This is the housing of a small vertical motor that spins a mower's cutting disc at 3,000 rpm. Heights are from the blades' plane, on the spindle's axis.

From below it holds:
- a shaft seal 12 × 24 × 5 mm, from 22 mm up
- a 6001 bearing (28 × 8 mm), from 28 mm up, whose outer ring is bonded in
- a stator of 64 mm diameter from 44 to 70 mm, also bonded; its 59 mm windings reach from 39 to 74 mm

A separate cap closes the top at 84 mm and holds the shaft's upper bearing, another 6001, with its middle at 83 mm. Its spigot, 65.9 mm across, reaches 8 mm down, and its four M5 screws stand on an 80 mm circle. The rotating disc and its washer end at 17 mm. Bracket cheeks 96 mm apart stand on both sides.

An obstacle can push the blades sideways with 310 N. Expect wet clippings and about 10 W of motor heat. We need 3,000 a year.

Seal, bearing, stator and cap must share one axis, so I open the inside upward in steps and bore all the seats in one chucking. The cap's bore is 66 mm, the stator's 64.06 mm with room for glue, and the bearing's 28.02 mm.

At 3,000 a year a die casting in A380 pays. It gives the stepped shape with little to cut away, and aluminium carries the stator's heat to the outside. The outer wall has about 2° of draft and is 3.6 to 4.5 mm thick round the stator. Stock is left inside for boring.

The 310 N push puts 310 × 83/51 = 505 N on the lower bearing, only about 2 MPa on its seat. A narrow neck of 36 mm holds the seal and the lower half of that bearing close above the disc.

At the top a 90 mm flange, 7 mm thick, takes the four M5 threads and clears the cheeks by 3 mm on each side.

CAD program (build123d, mm):

```python
"""Motor case. Die-cast; the seats of seal, 6001 bearing, stator and cap are bored in one chucking."""

import math
from build123d import *

CASE_Z = 20
CASE_TOP = 84
CASE_R = 45
CAP_PCD = 80
CAP_BORE = 66
LOWER_BEARING = 28
SEAL_Z = 22
STATOR_Z = 44
STATOR_L = 26
STATOR_D = 64
SEAT_6001 = 14.01
BOND = 0.03


def sin(a):
    return math.sin(math.radians(a))


def cos(a):
    return math.cos(math.radians(a))


def circle_of(pcd, count, start=0):
    return [(pcd / 2 * cos(start + 360 * k / count), pcd / 2 * sin(start + 360 * k / count)) for k in range(count)]


def shifted(points, inset):
    """An anticlockwise polygon with its sides moved inward, all alike or each by its own amount."""
    corners, out = [Vector(p) for p in points], []
    inset = inset if isinstance(inset, list) else [inset] * len(corners)
    for k, p in enumerate(corners):
        a, b = (p - corners[k - 1]).normalized(), (corners[(k + 1) % len(corners)] - p).normalized()
        q = p + (b * inset[k - 1] - a * inset[k]) / a.cross(b).Z
        out.append((q.X, q.Y))
    return out


def rounded(points, radii=0, inset=0):
    """A polygon with a radius at each corner."""
    points = shifted(points, inset) if inset else points
    radii = radii if isinstance(radii, list) else [radii] * len(points)
    if sum(a[0] * b[1] - a[1] * b[0] for a, b in zip(points, points[1:] + points[:1])) < 0:
        points, radii = points[::-1], radii[::-1]
    with BuildSketch() as sketch:
        Polygon(*points, align=None)
        for p, r in zip(points, radii):
            if r:
                fillet(sketch.vertices().sort_by_distance((*p, 0))[0], r)
    return sketch.sketch


def turned(profile, radii=0):
    """A profile of (radius, z), ready to revolve about Z."""
    return Plane.XZ * rounded(profile, radii)


def holes(plane, points, d, depth=12):
    """Holes through the part that is being built, square to plane and reaching depth to each side of it."""
    with Locations(plane), Locations(*points):
        Cylinder(d / 2, 2 * depth, mode=Mode.SUBTRACT)


CAP_SCREWS = circle_of(CAP_PCD, 4, 45)
CASE_OUTSIDE = [(17.5, CASE_Z), (18, LOWER_BEARING + 4), (35.2, LOWER_BEARING + 4), (36.8, CASE_TOP - 7), (CASE_R, CASE_TOP - 7), (CASE_R, CASE_TOP)]
CASE_RADII = [0, 1, 1.5, 1]
CASE_INSIDE = [(CAP_BORE / 2 + 0.5, CASE_TOP), (CAP_BORE / 2, CASE_TOP - 1.2), (CAP_BORE / 2, STATOR_Z + STATOR_L + 2), (STATOR_D / 2 + BOND, STATOR_Z + STATOR_L + 1), (STATOR_D / 2 + BOND, STATOR_Z),
               (30.8, STATOR_Z), (30.8, LOWER_BEARING + 8), (14.4, LOWER_BEARING + 8), (SEAT_6001, LOWER_BEARING + 7.6), (SEAT_6001, LOWER_BEARING), (12, LOWER_BEARING), (12, SEAL_Z), (7, SEAL_Z), (7, CASE_Z)]

with BuildPart() as part:
    revolve(turned(CASE_OUTSIDE + CASE_INSIDE, CASE_RADII + [0] * 16), Axis.Z)
    holes(Plane.XY.offset(CASE_TOP), CAP_SCREWS, 5, 8)

result = part.part
```
